Squeezing a bee smoker's bellows means pressing this piece towards a fixed one. Lengths are from the hinge end.

- The fixed board opposite is 178 mm long and 112 mm wide. One leather skin goes round the edges of both, so the outlines must match.
- At rest the two stand 19° apart, symmetrically about a middle plane, with their outer faces 32 mm apart at the hinge end. The skin lies flat across both ends.
- A coil spring, 30 mm across, pushes between them, 80 mm along on the centre line. It must not wander. It pushes about 16 N at rest and 46 N when closed.
- Skin and a metal edging are fixed to the edges by staples with 10 mm legs, 1 mm thick, 4.5 mm from the outer face.
- A hand presses with up to 40 N at the far end.
- Damp and warmth, bare hands.
- 30,000 a year.

Staples need an edge that holds them, and hands want something that stays cool, so this is plywood, sawn and routed. Solid wood would warp and split more easily along its edges. At 8 mm thick there are 3 to 4 mm of wood on each side of a staple's leg.

The outline is 178 × 112 mm, to match the fixed board. Both ends are bevelled by 9.5°, half of the opening angle, so that they lie in the flat planes of the skin and the leather is glued on over its full width.

The spring sits in a round recess, 32.5 mm across and 4.5 mm deep, centred 80 mm along. The 1.25 mm a side lets the spring tilt as the board swings, and 3.5 mm of wood stays under it. Leaving that floor out, 40 N × 98 mm on the remaining 79.5 × 8 mm gives 4.6 MPa, low for plywood.

The model, in CadQuery:

```python
"""Swinging board."""

import math

import cadquery as cq

BOARD_L, BOARD_W = 178, 112
BOARD_T = 8
OPEN = 19
BEVEL = OPEN / 2  # the boards' ends lie in the flat top and bottom of the skin
SPRING_AT = 80
SEAT_D, SEAT_DEPTH = 32.5, 4.5
SLANT = -BOARD_T * math.tan(math.radians(BEVEL))  # the bevels shift the inner face this far, towards the hinge end

board = (
    cq.Workplane("XZ")
    .polyline([(0, 0), (BOARD_L, 0), (BOARD_L + SLANT, BOARD_T), (SLANT, BOARD_T)])
    .close()
    .extrude(BOARD_W / 2, both=True)
)
seat = (
    cq.Workplane("XY", origin=(SPRING_AT, 0, BOARD_T))
    .circle(SEAT_D / 2)
    .extrude(-SEAT_DEPTH)
)

result = board.cut(seat)
```
